- Insulates one side of one motor coil from the tooth, the yoke and the next coil.
- Datum: the motor's axis, the tooth's middle plane, and the lengthwise middle between the coil's two end pieces.
- Tooth: flank 1.6 mm from its middle plane, iron 30.1 mm long, shoe at radius 11.5.
- Winding space: radius 11.5 to 16.1, up to the slot's middle plane, which stands 15° from the tooth's. An identical coil lies beyond it.
- Yoke: bore radius 16.7; it slides past once, at 160 °C.
- End pieces: their flanks stand 1.625 mm from the middle plane, begin 15.25 mm from the lengthwise middle, and have a ledge at 16.75 mm.
- The coil is wound before the side toward its neighbour is closed.
- 220 V supply; winding at about 105 °C.
- 2.4 million a year.

Every tenth of a millimetre here is taken from the copper, so I use film and not a moulded wall. PET, 0.125 mm thick, stands the 105 °C of the winding and the short pass of the hot yoke. It is cut flat and folded hot.

The strip is 33.5 mm long, so each end laps its end piece by 1.5 mm, up to the ledge, and leaves no bare iron. The section has four faces. An inner lip covers the shoe out to 2.9 mm from the tooth's middle. The flank follows the tooth. The back turns along the yoke at radius 16.1, and its rounded corner stays 0.11 mm inside the yoke's bore.

The last face is a flap, 4.7 mm long, that folds over the finished coil. With the neighbour's flap, two films lie between two coils. Bends have an inside radius equal to the film's thickness.

The model, in CadQuery:

```python
"""Slot liner. A sleeve of film round one side of a coil: an inner lip, the tooth's flank, a back toward the yoke, and a flap toward the next coil."""

import math
import cadquery as cq

SLOTS = 12
SHEET_T = 0.35  # with its bonding varnish
SHEETS = 86
STACK = SHEETS * SHEET_T  # baked under pressure, and held within 0.2 by a sheet more or less
TOOTH_W = 3.2
SHOE_R = 11.5
BOBBIN_PLAY = (0.05, 0.4)  # across and along the tooth
BOBBIN_W, BOBBIN_LENGTH = TOOTH_W + BOBBIN_PLAY[0], STACK + BOBBIN_PLAY[1]  # inside
WINDOW_R = 16.1  # the winding lies between the shoe and this radius
LINER_T = 0.125
LINER_BEND_R = LINER_T
LINER_LAP = 1.5  # on each saddle, up to a ledge
LINER_LIP = 2.9  # how far the inner lip reaches from the tooth's middle
LINER_FLAP = 4.7  # folded over the wound coil, so that two films lie between neighbours
FLAP_GAP = 0.02  # to the slot's middle


def slope(degrees):
    return math.tan(math.radians(degrees))


def polar(x, y, radius, degrees):
    return x + radius * math.cos(math.radians(degrees)), y + radius * math.sin(math.radians(degrees))


HALF_SLOT = 180 / SLOTS
FLAP_ROOT = WINDOW_R * slope(HALF_SLOT) - FLAP_GAP  # from the tooth's middle

flank, t = BOBBIN_W / 2, LINER_T
root = (WINDOW_R, FLAP_ROOT)
tip = polar(*root, -LINER_FLAP, HALF_SLOT)
outside = [(SHOE_R, flank), (WINDOW_R, flank), root]
inside = [
    (WINDOW_R - t, FLAP_ROOT - t * slope(45 + HALF_SLOT / 2)),
    (WINDOW_R - t, flank + t),
    (SHOE_R + t, flank + t),
]

liner = (
    cq.Workplane("XY")
    .polyline([(SHOE_R, LINER_LIP), *outside, tip, polar(*tip, t, HALF_SLOT - 90), *inside, (SHOE_R + t, LINER_LIP)])
    .close()
    .extrude(BOBBIN_LENGTH / 2 + LINER_LAP, both=True)
)
for corners, radius in ((inside, LINER_BEND_R), (outside, LINER_BEND_R + t)):
    bends = [liner.edges("|Z").edges(cq.selectors.NearestToPointSelector((x, y, 0))).val() for x, y in corners]
    liner = liner.newObject(bends).fillet(radius)

result = liner
```
